- One of two cups that hold an aquarium filter's bracket on flat glass, under water and, during water changes, in air.
- Bracket plate: 1.8 mm thick, with a keyhole. The entry hole is 8.4 mm, the throat 4.3 mm wide, and the round seat 5.5 mm, its centre 7.4 mm from the entry's.
- The glass lies 6 to 7 mm from the plate before the cup is pressed on.
- The cups sit 64 mm apart in height.
- Load: 8 N of weight, 38.5 mm from the glass, pulls the upper cup off with 8 × 38.5 / 64 = 5 N. Both share the 8 N downward.
- The owner fits and replaces it by hand.
- 120,000 a year.

A 30 mm lip encloses 707 mm², so the 5 N pull needs only 7 kPa of suction, a small part of what a pressed cup can hold.

The material is TPE: soft enough to seal on glass, and injection moulded at the cost of a plastic part. The mould parts at the lip, with two slides round the neck. The gate is on the head, far from the sealing edge.

The neck is 5.5 mm across and 1.8 mm long, to fill the keyhole's seat. It squeezes through the 4.3 mm throat and then stays put. The head is 8 mm across and tapers to 6.4 mm, so that it finds the entry hole.

A 10 mm shoulder bears on the plate. From there the cup thins from 3 mm at the centre to about 1.5 mm two thirds of the way out, and ends in a lip 0.7 mm high. The thin edge follows the glass, while the thick middle springs back and keeps the suction.

CAD program (FreeCAD, mm):

```python
"""Suction cup."""

import FreeCAD as App
import Part
from FreeCAD import Vector

BRACKET_WALL = 1.8
CUP_D = 30
CUP_H = 6.5
CUP_NECK = 5.5
CUP_HEAD = 8


def make_suction_cup():
    r, neck, head = CUP_D / 2, CUP_NECK / 2, CUP_HEAD / 2
    # stem
    stem = Part.makePolygon([
        Vector(5, 0, -1.5),
        Vector(5, 0, 0),
        Vector(neck, 0, 0),
        Vector(neck, 0, BRACKET_WALL),
        Vector(head, 0, BRACKET_WALL),
        Vector(head - 0.8, 0, 4),
        Vector(0, 0, 4),
        Vector(0, 0, -3),
    ])
    underside = Part.Arc(
        Vector(0, 0, -3), Vector(r / 2, 0, -3.9), Vector(r - 0.6, 0, -CUP_H)
    ).toShape()
    # lip
    lip = Part.makePolygon([
        Vector(r - 0.6, 0, -CUP_H),
        Vector(r, 0, -CUP_H),
        Vector(r, 0, 0.7 - CUP_H),
    ])
    top = Part.Arc(
        Vector(r, 0, 0.7 - CUP_H), Vector(10, 0, -3.1), Vector(5, 0, -1.5)
    ).toShape()
    profile = Part.Wire(stem.Edges + [underside] + lip.Edges + [top])
    return Part.Face(profile).revolve(Vector(0, 0, 0), Vector(0, 0, 1), 360)


result = make_suction_cup()
Part.show(result)
```
